This pin joins the two side plates of a gym seat's carriage and carries the roller that holds the seat against its post. The plates are 5 mm thick, their inner faces are 128 mm apart, and each has an 11 mm hole for an M10 x 25 screw with a 2 mm washer. The plastic roller is 110 mm long, centred between them, and turns on the pin under 4.1 kN when a 150 kg user sits down. The plates are welded into one frame with the seat's catch bar, and this frame has to go on last, from the seat's side of the post, once the roller and its pin are in place. Plan for 300 a year.

The pin is an axle and also the spacer that sets the plates' distance. I make it from 18 mm bright C45 bar, faced to 128 mm, so the plates clamp against its ends.

With 4.1 kN spread over the 110 mm roller, the bending moment at the middle is 2.05 kN x (64 - 27.5) mm = 75 N m. An 18 mm bar has a section modulus of 573 mm³, so the stress is 131 MPa, which suits a medium-carbon steel.

Both ends are tapped M10, 22 mm deep. The screw passes 7 mm of washer and plate, so 18 mm of thread holds. A pin with a head couldn't pass between the welded plates with the roller already in place. This one is as long as their gap, and the 5 mm plates spring apart by the few tenths of a millimetre that it needs to slip in.

The 0.5 mm chamfers help the roller on, and blackening adds no thickness to the running surface.

The part in OpenSCAD (millimetres):

```openscad
// Roller pin.

$fn = 96;

edge = 0.5;                                                            // broken edges
pin_d = 18;
pin_thread = 22;
cheek_x = 64;

length = 2 * cheek_x;
d = 10;
depth = pin_thread;
eps = 0.01;

module bar() {
    r = pin_d / 2;
    rotate_extrude()
        polygon([
            [0, 0],
            [r - edge, 0],
            [r, edge],
            [r, length - edge],
            [r - edge, length],
            [0, length]
        ]);
}

difference() {
    bar();
    translate([0, 0, length - depth])
        cylinder(d = d, h = depth + eps);
    translate([0, 0, -eps])
        cylinder(d = d, h = depth + eps);
}
```
